Two of these parts hang a control box on a horizontal beam of slotted aluminium profile behind it. Taking the beam's top face and the plane of the box's back as datums, the beam runs from 10 to 90 mm behind the box, its edges rounded to 4.5 mm, and its 8 mm slot, for an M8 bolt, lies 30 mm behind it. An M6 screw comes through the back 17 mm above the beam's top. Lower down, 140 to 220 mm below the beam's top, the back leans on the end of a prop. The box with its controller is taken as 20 kg, and its centre lies well forward, so each part carries 98 N down and 55 N outward. It stands in a workshop with splashed coolant; 1,600 a year.

One bolt points down into the beam and one screw comes level through the box, so an angle joins them: a strip 25 mm wide and 4 mm thick with a single bend. It is laser cut from S235, bent and zinc plated against splashes.

The foot is 45 mm long and lies on the beam, with a Ø9 hole 30 mm from the box. The upright is 34 mm high, with a Ø6.6 hole at 17 mm. Both holes lie clear of the bend, whose inside radius is 4 mm, so screw heads and nuts seat on flat metal.

The foot bends most where it leaves the flat of the beam, 14.5 mm from the box. The moment there is 98 × 14.5 + 55 × 15 = 2,250 N·mm, and on a section of 25 × 4 mm that is 34 MPa. The thickness leaves plenty for someone leaning on the box.

The part in CadQuery (millimetres):

```python
"""Hanger."""

import cadquery as cq

CLEAR = {2.5: 2.7, 3: 3.4, 4: 4.5, 6: 6.6, 8: 9}
GRID = 40
BOX_Y = -130
STRAP_T = 4
HANGER_W = 25
HANGER_H = 34
HANGER_FOOT = 45
HANGER_SCREW = 17
HANGER_BOLT = -BOX_Y - 2.5 * GRID


def top(z):
    return cq.Workplane("XY", origin=(0, 0, z))


# The section of a bent sheet; the inside radius is one thickness.
part = (
    cq.Workplane("YZ")
    .polyline(
        [
            (0, 0),
            (HANGER_FOOT, 0),
            (HANGER_FOOT, STRAP_T),
            (STRAP_T, STRAP_T),
            (STRAP_T, HANGER_H),
            (0, HANGER_H),
        ]
    )
    .close()
    .extrude(HANGER_W / 2, both=True)
    .edges(cq.selectors.NearestToPointSelector((0, STRAP_T, STRAP_T)))
    .fillet(STRAP_T)
    .edges(cq.selectors.NearestToPointSelector((0, 0, 0)))
    .fillet(2 * STRAP_T)
)

part = (
    part.copyWorkplane(top(STRAP_T))
    .pushPoints([(0, HANGER_BOLT)])
    .hole(CLEAR[8], STRAP_T)
    .copyWorkplane(cq.Workplane("XZ"))
    .pushPoints([(0, HANGER_SCREW)])
    .hole(CLEAR[6], STRAP_T)
)

result = part
```
